Please design the fixed axle on which a track roller turns. Measure from the roller's middle; both sides are alike.

Two ball bearings, 8 mm bore and 7 mm wide, sit from 25 to 32 mm. Their outer rings are glued in a printed roller, so the axle has to space the inner rings. Printed plastic bushes with an 8.25 mm bore run from 32 to 43 mm, through a 4 mm side plate that lies from 35 to 39. The plates must be held together across the roller, but the bushes creep and must not take the clamping force.

On a bump one roller carries 540 N. Dust and sand are everywhere. Each rover has 16, so we need 32 a year.

Half the bump load, 270 N, enters at each bearing, 8.5 mm inboard of the plate's middle. That bends the axle with 2.3 N m. An 8 mm seat with an M5 thread inside has a section modulus of 42.6 mm³, so the stress is 54 MPa. The thread leaves a wall of only 1.5 mm, and 7075-T6 gives that wall a good reserve at little weight.

The axle is turned from bar: 10 mm in the middle, and 8 mm seats from 25 mm outward. The two shoulders, 50 mm apart, set the distance between the inner rings, which the printed roller could not do accurately.

Its length is the other decision. At 86 mm it would end flush with the outer faces of both bushes. That leaves no margin: a bush printed only 0.1 mm too long would take the clamping force. So the axle is 86.4 mm long, and each end stands 0.2 mm proud of its bush. The M5 screws then tighten on metal, while their wide heads still keep the bushes and plates from moving out by more than that 0.2 mm.

The model, in CadQuery:

```python
"""Axle."""

import cadquery as cq

PITCH = {2.5: 0.45, 3: 0.5, 4: 0.7, 5: 0.8, 6: 1, 8: 1.25}  # metric coarse threads
BEARING_W = 7  # width of the roller's bearings
ROLLER_HALF = 32
BOGIE_IN, BOGIE_T = 35, 4
BUSH_FLANGE = 4
PROUD = 0.2  # each end of the axle stands so far out of its bush


def tap(size, depth, top):
    """Blind tapped holes: the core hole runs on past the thread."""
    core = round(size - PITCH[size] + 0.001, 1)
    bottom = top - depth - 2 * PITCH[size]
    return (
        cq.Workplane("XZ")
        .polyline([
            (0, top),
            (size / 2, top),
            (size / 2, top - depth),
            (core / 2, top - depth),
            (core / 2, bottom),
            (0, bottom - 0.3 * core),  # the drill's point
        ])
        .close()
        .revolve(360, (0, 0), (0, 1))
    )


def wheel_axle(cheek):
    """Its ends stand proud of the printed bushes, so that its screws tighten on metal."""
    shoulder, end = ROLLER_HALF - BEARING_W, BOGIE_IN + cheek + BUSH_FLANGE + PROUD
    journals = cq.Workplane("XY").cylinder(2 * end, 8 / 2).edges("%CIRCLE").chamfer(0.3)
    middle = cq.Workplane("XY").cylinder(2 * shoulder, 10 / 2).edges("%CIRCLE").chamfer(0.3)
    hole = tap(5, 14, end)
    return middle.union(journals).cut(hole).cut(hole.mirror("XY"))


result = wheel_axle(BOGIE_T)
```
